A robot vacuum's dust bin rests over its fan, and air that leaks in between is lost suction. A seal must close this joint each time the bin is put back.

From the fan's axis:

1. The fan's top is flat, with a collar 34.6 mm across and 1.2 mm high round the intake.
2. The bin's flat underside lies 2 to 2.2 mm above that top. Its outlet hole is 34 mm across.
3. The seal stands in a 44 mm opening of the shell.
4. The bin's latches can spare 2 N for it.
5. It stays on the fan when the bin is out.

One per robot, 200,000 a year.

The collar sets the bore: 35 mm slips over 34.6 and centres the ring while it is stuck down. The outside is 42 mm, which leaves 1 mm all round in the shell's opening, so the foam can bulge without rubbing.

That makes a band 3.5 mm wide with an area of 423 mm². The material is soft open-cell foam, die-cut, with adhesive on one face. It is 3 mm thick and is squeezed to between 2 and 2.2 mm. At about 3 kPa it pushes the bin up with 1.3 N, inside the 2 N allowed.

A 2 mm sheet would at best just touch, and would leak wherever a moulding is slightly low. The collar ends at least 0.8 mm below the bin, so the bin presses on the foam and never on the collar.

The part in FreeCAD (millimetres):

```python
"""Fan seal."""

import FreeCAD as App
import Part
from FreeCAD import Vector

FAN_SEAL_D, FAN_SEAL_BORE, FAN_SEAL_T = 42, 35, 3

seal = Part.makeCylinder(FAN_SEAL_D / 2, FAN_SEAL_T)
bore = Part.makeCylinder(FAN_SEAL_BORE / 2, FAN_SEAL_T + 2, Vector(0, 0, -1))

result = seal.cut(bore)
Part.show(result)
```
